Front and top of a plasma generator's case, with all its controls. In mm: x from the middle, y from the front, z from the bench.

- Chassis, 1.5 thick: floor's underside at z 11, rear wall's outside at y 400. M3 screws through the floor at x ±45, y 11, and through the wall at x ±75, z 296.
- Side sheets lie at x ±96; M3 screws at y 340 and 125, z 280, and at y 27, z 151.
- To be read and pressed from above: display (cutout 82 x 43, frame 88 x 49), a 16 and a 22 mm button.
- On the front: readout (31 x 31), 10 mm knob, 22 mm switch, and a louvred grille, 160 x 142.
- Carrying handle: M3 screws at x ±52, y 220 and 284, hinge at y 274.5; the generator weighs 10 kg.
- Earth stud, 4 mm, at the rear, z 296, on bare metal.
- Top below z 320; 300 a year.

One strip of 1.5 mm DC01, laser cut and bent, forms the rear lip, top, two slopes, front and bottom lip. No seam then crosses the panels that the user sees.

The upper slope leans 35° from level and is 88 mm long, so the 49 mm display frame fits and faces a standing operator. The two buttons sit beside it. Readout, knob and switch share a row at z 178 on the upright front, above the grille.

Flanges 34 mm deep run down both edges, mitred at the bends. They stiffen the sheet and reach the side screws, which lie 27 mm in. Sheet this thin holds no thread, so M3 clinch nuts are pressed in. The handle pulls at its hinge, 54.5 mm behind the front two of its four screws, which stand 64 mm ahead of the rear two. Each rear nut so carries 98 x 54.5 / 64 / 2 = 42 N, and each front one 7 N.

The grille is spot-welded over a 140 x 126 mm opening before powder coating, so the coat covers the welds. The coat insulates, so the earth stud and the inside of the lip round it are masked and stay bare.

The part in FreeCAD (millimetres):

```python
"""Generator hood."""

import math
from itertools import product as combinations

import FreeCAD as App
import Part
from FreeCAD import Vector

X, Y, Z = Vector(1, 0, 0), Vector(0, 1, 0), Vector(0, 0, 1)


def pair(half, middle=0):
    return middle - half, middle + half


def grid(*axes):
    return list(combinations(*(a if isinstance(a, tuple) else (a,) for a in axes)))


CLINCH_HOLE = 4.2
BUTTON_HOLE, STOP_HOLE = 16.2, 22.3  # 16 and 22 mm panel devices, IEC 60947-5-1
GEN_HALF = 96
GEN_DEPTH = 400
GEN_BOTTOM = 11
GEN_TOP = 307
GEN_T = 1.5
GEN_FLANGE = 34
GEN_FRONT = [(0, 214), (24, 257), (96, GEN_TOP)]
GEN_FLOOR, GEN_LIP = GEN_BOTTOM + GEN_T, 18
GEN_SIDE_SCREWS = [(60, 38), (340, 38), (373, 151), (340, 280), (125, 280), (27, 151)]
GRILLE_Z = 86
CONTROL_Z, READOUT_X, POWER_SWITCH_X, READOUT_CUTOUT, KNOB_HOLE = 178, -52, 54, (31, 31), 10.2
DISPLAY_AT, DISPLAY_CUTOUT, SMALL_BUTTON_AT, LARGE_BUTTON_AT = (-14, 43), (82, 43), (64, 62), (64, 25)
HANDLE_Y = 252
HANDLE_HOLES = grid(pair(52), pair(32, HANDLE_Y), GEN_TOP)
GEN_LIP_X = pair(45)
HOOD_EARTH = (0, GEN_DEPTH - GEN_T, GEN_TOP - 11)


def slope(low, high):
    """A leaning panel between two (y, z) corners, as its origin and its direction up the slope."""
    return Vector(0, *low), Vector(0, high[0] - low[0], high[1] - low[1]).normalize()


GEN_DESK = slope(*GEN_FRONT[1:])
GEN_FACE = (Vector(0, 0, CONTROL_Z), Z)


def on(place, point):
    """A point (x, up the slope) of a panel."""
    origin, up = place
    return origin + X * point[0] + up * point[1]


def normal(place):
    return X.cross(place[1])


def drilled(points, out, d, depth):
    return [Part.makeCylinder(d / 2, depth, Vector(*p), -out) for p in points]


def outline(corners, origin, u, v):
    """A face through corners (u, v) or (u, v, radius)."""
    def place(p):
        return origin + u * p.x + v * p.y

    bends = []
    for i, c in enumerate(corners):
        corner = Vector(c[0], c[1], 0)
        radius = c[2] if len(c) > 2 else 0
        if not radius:
            bends.append((corner, None, corner))
            continue
        before, after = corners[i - 1], corners[(i + 1) % len(corners)]
        back = (Vector(before[0], before[1], 0) - corner).normalize()
        ahead = (Vector(after[0], after[1], 0) - corner).normalize()
        half = back.getAngle(ahead) / 2
        reach = radius / math.tan(half)
        middle = corner + (back + ahead).normalize() * (radius / math.sin(half) - radius)
        bends.append((corner + back * reach, middle, corner + ahead * reach))

    edges = []
    for i, (start, middle, end) in enumerate(bends):
        edges.append(Part.LineSegment(place(bends[i - 1][2]), place(start)).toShape())
        if middle is not None:
            edges.append(Part.Arc(place(start), place(middle), place(end)).toShape())
    return Part.Face(Part.Wire(edges))


def window(place, at, size, depth, radius=1):
    (u0, u1), (v0, v1) = pair(size[0] / 2), pair(size[1] / 2)
    corners = [(u0, v0, radius), (u1, v0, radius), (u1, v1, radius), (u0, v1, radius)]
    return outline(corners, on(place, at), X, place[1]).extrude(normal(place) * -depth)


def turn_angles(path):
    ways = [Vector(*b) - Vector(*a) for a, b in zip(path, path[1:])]
    return [math.atan2(a.cross(b).z, a.dot(b)) for a, b in zip(ways, ways[1:])]


def folded(path, t):
    """The section of sheet that lies left of a path, with bends of one thickness inside."""
    ways = [(Vector(*b) - Vector(*a)).normalize() for a, b in zip(path, path[1:])]
    near, far = [], []
    for corner, way, angle in zip(path, [ways[0], *ways], [0, *turn_angles(path), 0]):
        other = Vector(*corner) + (Z.cross(way) - way * math.tan(angle / 2)) * t
        radii = (0, 0) if angle == 0 else (2 * t, t) if angle > 0 else (t, 2 * t)
        near.append((*corner, radii[0]))
        far.append((other.x, other.y, radii[1]))
    return near + far[::-1]


def side_flanges(a, b, angles):
    """Mitred flanges on both edges of the generator's panel from a to b."""
    way, reach, gap = Vector(0, b[0] - a[0], b[1] - a[1]), 2 * GEN_T, 0.3
    length = way.Length
    start, end = (math.tan(angle / 2) for angle in angles)
    origin, along = Vector(0, *a), Vector(way).normalize()
    inward = X.cross(along)
    mitred = [(reach * start + gap, 0), (length - reach * end - gap, 0), (length - reach * end - gap, reach),
              (length - GEN_FLANGE * end - gap, GEN_FLANGE), (GEN_FLANGE * start + gap, GEN_FLANGE), (reach * start + gap, reach)]
    channel = folded([(GEN_FLANGE, GEN_HALF), (0, GEN_HALF), (0, -GEN_HALF), (GEN_FLANGE, -GEN_HALF)], GEN_T)
    flanges = outline(channel, origin, inward, X).extrude(way)
    mitre = outline(mitred, origin - X * (GEN_HALF + 1), along, inward).extrude(X * (2 * (GEN_HALF + 1)))
    return flanges.common(mitre)


GEN_SIDE_HOLES = [(GEN_HALF, *p) for p in GEN_SIDE_SCREWS]
GEN_FRONT_LIP_SCREWS, GEN_REAR_LIP_SCREWS = grid(GEN_LIP_X, 11, GEN_BOTTOM), grid(pair(75), GEN_DEPTH, GEN_TOP - 11)

rear = GEN_DEPTH - GEN_T
path = [(rear, GEN_TOP - GEN_LIP), (rear, GEN_TOP), *GEN_FRONT[::-1], (0, GEN_FLOOR), (GEN_LIP, GEN_FLOOR)]
angles = turn_angles(path)

half_width = GEN_HALF - 2 * GEN_T
sheet = outline(folded(path, GEN_T), X * -half_width, Y, Z).extrude(X * (2 * half_width))
flanges = [side_flanges(path[k], path[k + 1], angles[k - 1:k + 1]) for k in range(1, len(path) - 2)]
hood = sheet.multiFuse(flanges).removeSplitter()

openings = [
    *drilled(GEN_SIDE_HOLES, X, CLINCH_HOLE, 2 * GEN_HALF),
    *drilled(GEN_FRONT_LIP_SCREWS, -Z, CLINCH_HOLE, 2 * GEN_T),
    *drilled(GEN_REAR_LIP_SCREWS, Y, CLINCH_HOLE, 2 * GEN_T),
    *drilled([HOOD_EARTH], Y, 4, GEN_T),
    *drilled(HANDLE_HOLES, Z, CLINCH_HOLE, GEN_T),
    window((Vector(0, 0, GRILLE_Z), Z), (0, 0), (140, 126), GEN_T),
    window(GEN_FACE, (READOUT_X, 0), READOUT_CUTOUT, GEN_T),
    *drilled([on(GEN_FACE, (0, 0))], -Y, KNOB_HOLE, GEN_T),
    *drilled([on(GEN_FACE, (POWER_SWITCH_X, 0))], -Y, STOP_HOLE, GEN_T),
    window(GEN_DESK, DISPLAY_AT, DISPLAY_CUTOUT, 2 * GEN_T),
    *drilled([on(GEN_DESK, SMALL_BUTTON_AT)], normal(GEN_DESK), BUTTON_HOLE, 2 * GEN_T),
    *drilled([on(GEN_DESK, LARGE_BUTTON_AT)], normal(GEN_DESK), STOP_HOLE, 2 * GEN_T),
]
for opening in openings:
    hood = hood.cut(opening)

result = hood.removeSplitter()
Part.show(result)
```
